A coil spring, 30.4 mm inside and 80 mm long as fitted, stands between a fixed chassis sheet and a swinging plate 3 mm thick. We want the upright pin that guides the spring and also ends the plate's travel both ways. It hangs from the chassis, which has a 6.6 mm hole for it; the plate lets it through in a slot 13 mm wide and 19 mm long.

At rest the plate's upper face lies 80 mm under the chassis sheet. It turns about a crosswise axis 478 mm behind the pin and 148 mm below that sheet, and must stop at 1.5 degrees down and 2.2 degrees up. A 22 mm washer goes under the pin's foot. When the cart is lifted off the floor, each pin holds about 180 N. Six hundred are needed a year, for dry halls.

Both stops can be lengths on one turned part. Working the plate's height out at the edges where it touches, I get its upper face 61.1 mm below the chassis at 2.2 degrees up, and its lower face 95.8 mm below at 1.5 degrees down.

So the pin is 24 mm thick for 61.1 mm, and its shoulder stops the rising plate. Below that a 12 mm neck passes through the slot and ends 95.8 mm down, where the washer catches the falling plate. The thick part leaves the spring 3.2 mm of play all round.

Both ends are tapped M6, 14 mm deep: one screw holds the pin to the chassis, the other the washer. Around the thread the neck still has 85 mm², so 180 N pulls it with only 2 MPa. The tilted plate bears on the washer's front edge, 11 mm off the axis, and that adds 12 MPa of bending: 14 MPa in all, still little. Load doesn't ask for a better steel, and free-cutting bar, zinc-plated, turns and taps fastest.

The part in build123d (millimetres):

```python
"""Guide pin."""

import math
from functools import cache
from build123d import *

CHASSIS_T = 2
CHASSIS_Z = 280
PIVOT_X = 334
PIVOT_Z = 130
SWING_T = 3
SWING_Z = 195
SWING_TOP = SWING_Z + SWING_T
SWING_DROP, SWING_RISE = 1.5, 2.2  # degrees down and up from rest
SPRING_X = -144
GUIDE_D, GUIDE_NECK, GUIDE_WASHER = 24, 12, (22, 2)
PITCH = {3: 0.5, 4: 0.7, 5: 0.8, 6: 1, 8: 1.25, 10: 1.5}
X, Y, Z = Vector(1, 0, 0), Vector(0, 1, 0), Vector(0, 0, 1)


def outline(corners, plane=Plane.XY):
    """A face through corners (u, v), or (u, v, radius) where they are rounded."""
    with BuildSketch(plane) as sketch:
        Polygon(*[c[:2] for c in corners], align=None)
        for u, v, *radius in corners:
            if radius and radius[0]:
                fillet(sketch.vertices().sort_by_distance((u, v, 0))[0], radius[0])
    return sketch.sketch


def stepped(z, *steps, edge=0.5):
    """Corners (r, z) of a round outside or bore that starts at z, from steps (diameter, up to z), with both ends chamfered; edge < 0 for a bore."""
    corners = []
    for d, to in steps:
        corners += [(d / 2, z), (d / 2, to)]
        z = to
    (r0, z0), (r1, z1) = corners[0], corners[-1]
    return [(r0 - edge, z0), (r0, z0 + abs(edge)), *corners[1:-1], (r1, z1 - abs(edge)), (r1 - edge, z1)] if edge else corners


def section(outside, bore=None):
    """The half section that is revolved about Z."""
    return outline(outside + (bore or [(0, outside[0][1]), (0, outside[-1][1])])[::-1], Plane.XZ)


@cache
def tapped_hole(d, depth):
    """A blind thread from z = 0 downward, with the tap drill's end below it."""
    core, deep = (d - PITCH[d]) / 2, depth + 3 * PITCH[d]
    with BuildPart() as hole:
        revolve(outline([(0, 0), (d / 2, 0), (d / 2, -depth), (core, -depth), (core, -deep), (0, -deep - 0.6 * core)], Plane.XZ), Axis.Z)
    return hole.part


def facing(at, way, x=None):
    """The place whose z axis points that way."""
    return Plane(at, x_dir=x or (X if abs(Vector(way).X) < 0.5 else Y), z_dir=way).location


def swung(x, z, angle):
    """The height at x of the swing plate's face that rests at z, when the plate is raised by that angle."""
    return round(PIVOT_Z + (z - PIVOT_Z) / math.cos(math.radians(angle)) + (PIVOT_X - x) * math.tan(math.radians(angle)), 1)


GUIDE_STOPS = swung(SPRING_X - GUIDE_WASHER[0] / 2, SWING_Z, -SWING_DROP), swung(SPRING_X - GUIDE_D / 2, SWING_TOP, SWING_RISE)


@cache
def make_guide_pin():
    """Guides a spring; its shoulder and the washer on its foot end the swinging plate's travel. z is the height above the floor: the chassis sheet's underside, where the pin begins, is at z = 278."""
    foot, shoulder = GUIDE_STOPS
    top = CHASSIS_Z - CHASSIS_T
    with BuildPart() as pin:
        revolve(section(stepped(foot, (GUIDE_NECK, shoulder), (GUIDE_D, top))), Axis.Z)
        with Locations((0, 0, top), facing((0, 0, foot), -Z)):
            add(tapped_hole(6, 14), mode=Mode.SUBTRACT)
    return pin.part


result = make_guide_pin()
```
